Behind the door and the hatch of a simulator cabin, a latch's steel cam would bend if someone leaned on the leaf, so something on the leaf must back it close to its keeper. Depths are from the leaf's outer face, distances from the shut cam's centre line. The cam is 24 mm wide; its inner face lies 36 mm deep, and it swings in from the negative side. A 5 mm web, square to the leaf, offers a flat side with two 6.6 mm holes at +24 and +64 mm, 15 mm deep. The leaf's skin is 2 mm thick. The cam pushes inward with up to 770 N, and its play should be adjustable. Eight a year are needed, for dry indoor use.

A hook cut from flat plate does this in one piece: its body lies against the web and a finger reaches under the cam. I laser cut it from 8 mm 5052, thick enough to tap M6 directly, so no loose nuts are needed behind the leaf.

The finger's face is 36.2 mm deep, 0.2 mm clear of the cam. Its root stands at +14 mm, 2 mm beyond the cam's edge, and its tip at −20 mm. The last 10 mm slope away by 3 mm, so that a cam a little out of place is led in. The force acts 14 mm from the root: 770 N × 14 mm = 10.8 N m. The finger is 11.8 mm deep there, which gives about 58 MPa.

The web's holes leave each screw 0.3 mm all round, and that is the adjustment: hold the hook against the shut cam, ease it off and tighten. The body stops 2 mm short of the skin, so it can move.

The part in FreeCAD (millimetres):

```python
"""Cam hook."""

import math

import FreeCAD as App
import Part
from FreeCAD import Vector

SKIN = 2
CAM_Z = 31
CAM_T = 5
CAM_W = 24
HOOK_T = 8
HOOK_DEPTH = 48
HOOK_SCREWS = (24, 64)
HOOK_SCREW_Z = -15
HOOK_HOLES = [(x, HOOK_SCREW_Z) for x in HOOK_SCREWS]


def on_top(points, z):
    return [Vector(x, y, z) for x, y in points]


def outline(corners):
    """A face through corners (x, y) or (x, y, radius)."""
    points = [Vector(c[0], c[1], 0) for c in corners]
    bends = []
    for i, corner in enumerate(corners):
        point = points[i]
        if len(corner) == 2:
            bends.append((point,))
            continue
        radius = corner[2]
        before = (points[i - 1] - point).normalize()
        after = (points[(i + 1) % len(points)] - point).normalize()
        half = before.getAngle(after) / 2
        length = radius / math.tan(half)
        middle = point + (before + after).normalize() * (radius / math.sin(half) - radius)
        bends.append((point + before * length, middle, point + after * length))
    edges = []
    for i, bend in enumerate(bends):
        edges.append(Part.LineSegment(bends[i - 1][-1], bend[0]).toShape())
        if len(bend) == 3:
            edges.append(Part.Arc(*bend).toShape())
    return Part.Face(Part.Wire(edges))


def holes(places, diameter, depth):
    return [Part.makeCylinder(diameter / 2, depth, place - Vector(0, 0, depth)) for place in places]


def make_cam_hook():
    """The cam swings in over its finger; its screws set the play."""
    finger, root, tip, back = -CAM_Z - CAM_T - 0.2, CAM_W / 2 + 2, -CAM_W / 2 - 8, HOOK_SCREWS[1] + 10
    hook = outline([(tip, -HOOK_DEPTH, 4), (back, -HOOK_DEPTH, 12), (back, -2 * SKIN, 4), (root, -2 * SKIN, 4), (root, finger, 2), (tip + 10, finger),
                    (tip, finger - 3)]).extrude(Vector(0, 0, HOOK_T))
    return hook.cut(holes(on_top(HOOK_HOLES, HOOK_T), 6, HOOK_T))


result = make_cam_hook()
Part.show(result)
```
